- Turns a robot's head about a vertical axis and passes its cables. Heights run from the top plate's upper face.
- Two bearings, 40 × 52 × 7 mm, lie from −7 to 0 and from −47 to −40. The lower one is held by a DIN 471 circlip, 1.75 mm thick.
- A belt pulley, bore 44 mm, sits from 2 to 25 and comes on from below.
- Cables: a plug of 18 mm, then an 8 mm and a 5 mm lead.
- The neck's two side plates have inner faces 46 mm apart, with M5 screws at ±19 mm, height 79.
- A 6 mm stop pin points forward at height 50.
- A rubber seal, bore 69.4 mm, runs at height 64.
- A dust collar, 2 mm thick, lies on the spindle from 70 to 72, under the side plates.
- Load: 8 kg above, and 60 N sideways at height 294.
- 100 a year.

The sideways push gives 60 × 0.2975 = 18 N m at the upper bearing. With a 30 mm bore in a 40 mm shaft the stress is 18,000 / 4,300 = 4 MPa, so the cables and bearings set the sizes. Aluminium 6061 is enough, and one turned piece keeps all seats in line.

The 30 mm bore passes the plug with room for the leads beside it, and has chamfered mouths.

From below, the diameters step up: 40 mm for the bearings, 44 for the pulley, then a head of 70. The step to 44 rests on the upper bearing, and a groove of 37.5 mm takes the circlip under the lower one. It leaves 3.75 mm of wall.

The head starts at 38 and ends at 86. It stays round up to 70, so the seal runs on a full circle. Above that, two flats are milled 46 mm apart for the neck, with blind M5 threads that pass beside the bore. The stop pin's hole is reamed 16 mm deep and also ends short of it.

The part in FreeCAD (millimetres):

```python
"""Pan spindle. z counts from the floor: the top plate's upper face, height 0 in the brief, lies at z = 1154. Forward is -y."""

import math
import FreeCAD as App
import Part
from FreeCAD import Vector

TOP_Z = 1148
TOP_T = 6
TOP_FACE = TOP_Z + TOP_T
SPINDLE_D, SPINDLE_BORE, SPINDLE_SEAT, SPINDLE_HEAD, SPINDLE_Z, SPINDLE_TOP, SPINDLE_SCREW = 40, 30, 44, 70, 1101, 1240, (19, 1233)
PAN_SPAN = 47
PAN_STOP_Z = 1204
COLLAR_Z = 1224
NECK_IN = 23
AFT = Vector(0, 1, 0)
PITCH = {3: 0.5, 4: 0.7, 5: 0.8, 6: 1}
PIN_FIT = 0.02  # a dowel's hole is reamed this much under it


def turned(profile):
    """A turned piece, from the (radius, z) corners of its half section taken anticlockwise."""
    points = [Vector(r, 0, z) for r, z in profile]
    face = Part.Face(Part.makePolygon(points + points[:1]))
    return face.revolve(Vector(0, 0, 0), Vector(0, 0, 1), 360)


def drill(at, along, wall):
    """A blind hole's tool, from the (radius, depth) corners of its wall, with a drill's tip at the end."""
    r, depth = wall[-1]
    tip = depth + r * math.tan(math.radians(31))
    tool = turned([(0, 0), *wall, (0, tip)])
    tool.Placement = App.Placement(at, App.Rotation(Vector(0, 0, 1), along))
    return tool


def pin_seat(at, along, pin, depth):
    r = (pin - PIN_FIT) / 2
    return drill(at, along, [(r, 0), (r, depth)])


def tapped(at, along, m, depth):
    """Threads are plain, at their major diameter."""
    r = (m - PITCH[m]) / 2
    return drill(at, along, [(m / 2, 0), (m / 2, depth), (r, depth), (r, depth + 3 * PITCH[m])])


PAN_FOOT = TOP_FACE - PAN_SPAN
CIRCLIP_GROOVE, CIRCLIP_SLOT, CIRCLIP_T = 37.5, 1.85, 1.75  # DIN 471, 40 mm
CIRCLIP_Z = PAN_FOOT - CIRCLIP_T
HEAD_Z = PAN_STOP_Z - 12
SPINDLE_PROFILE = [(SPINDLE_BORE / 2, SPINDLE_Z + 1), (SPINDLE_BORE / 2 + 1, SPINDLE_Z), (SPINDLE_D / 2 - 1, SPINDLE_Z), (SPINDLE_D / 2, SPINDLE_Z + 1), (SPINDLE_D / 2, CIRCLIP_Z), (CIRCLIP_GROOVE / 2, CIRCLIP_Z),
                   (CIRCLIP_GROOVE / 2, CIRCLIP_Z + CIRCLIP_SLOT), (SPINDLE_D / 2, CIRCLIP_Z + CIRCLIP_SLOT), (SPINDLE_D / 2, TOP_FACE), (SPINDLE_SEAT / 2, TOP_FACE), (SPINDLE_SEAT / 2, HEAD_Z), (SPINDLE_HEAD / 2, HEAD_Z),
                   (SPINDLE_HEAD / 2, SPINDLE_TOP - 0.5), (SPINDLE_HEAD / 2 - 0.5, SPINDLE_TOP), (SPINDLE_BORE / 2 + 1, SPINDLE_TOP), (SPINDLE_BORE / 2, SPINDLE_TOP - 1)]
SPINDLE_HOLES = [*(tapped(Vector(s * NECK_IN, y, SPINDLE_SCREW[1]), Vector(-s, 0, 0), 5, 9) for s in (-1, 1) for y in (-SPINDLE_SCREW[0], SPINDLE_SCREW[0])),
                 pin_seat(Vector(0, -SPINDLE_HEAD / 2, PAN_STOP_Z), AFT, 6, 16)]

spindle = turned(SPINDLE_PROFILE)
for x in (NECK_IN, -NECK_IN - SPINDLE_HEAD):  # the neck's sides are screwed to these flats
    spindle = spindle.cut(Part.makeBox(SPINDLE_HEAD, SPINDLE_HEAD, SPINDLE_HEAD, Vector(x, -SPINDLE_HEAD / 2, COLLAR_Z)))
for hole in SPINDLE_HOLES:
    spindle = spindle.cut(hole)

result = spindle.removeSplitter()
Part.show(result)
```
